On each crank of a robot reducer, a caged roller set runs on a 32 mm eccentric offset by 1.8 mm, and something must keep the cage from wandering endways into the tapered bearing beside it. This piece goes over the 25 mm journal and is gripped between the eccentric's end and the bearing's inner ring, whose face is 38 mm across; the cage spans 35 to 44 mm about the eccentric's own centre, and the bore around this piece, in the slowly turning output, is 46.97 mm. It turns with the crank at 600 rpm, in grease, with the cage rubbing lightly on it, and 30,000 are needed a year.

A flat ring is enough, and 30,000 a year justify a compound die that blanks bore and outside together. C45 strip can be hardened against the rubbing cage. Grinding both faces makes them flat and parallel, so the bearing's inner ring seats square.

The outside is 42 mm. On the side of the throw, the cage's inner edge moves out to 17.5 + 1.8 = 19.3 mm from the journal's axis, and the washer still overlaps it by 1.7 mm. To the surrounding bore it keeps 2.5 mm, so it never touches the output, which turns far slower.

The bore is 25.2 mm, an easy slip over the journal, since the pressed-on bearing ring holds the washer in place. It is 1.5 mm thick. Both faces are alike, so it can't be fitted the wrong way round.

The model, in FreeCAD:

```python
"""Thrust washer."""

import FreeCAD as App
import Part
from FreeCAD import Vector

TAPER_ID = 25
WASHER_D, WASHER_T = 42, 1.5
SLIP = 0.2  # on the diameter, over the journal
bore = TAPER_ID + SLIP
d = WASHER_D
t = WASHER_T
z = 0

ring = Part.makeCylinder(d / 2, t, Vector(0, 0, z))
ring = ring.cut(Part.makeCylinder(bore / 2, t + 2, Vector(0, 0, z - 1)))

result = ring
Part.show(result)
```
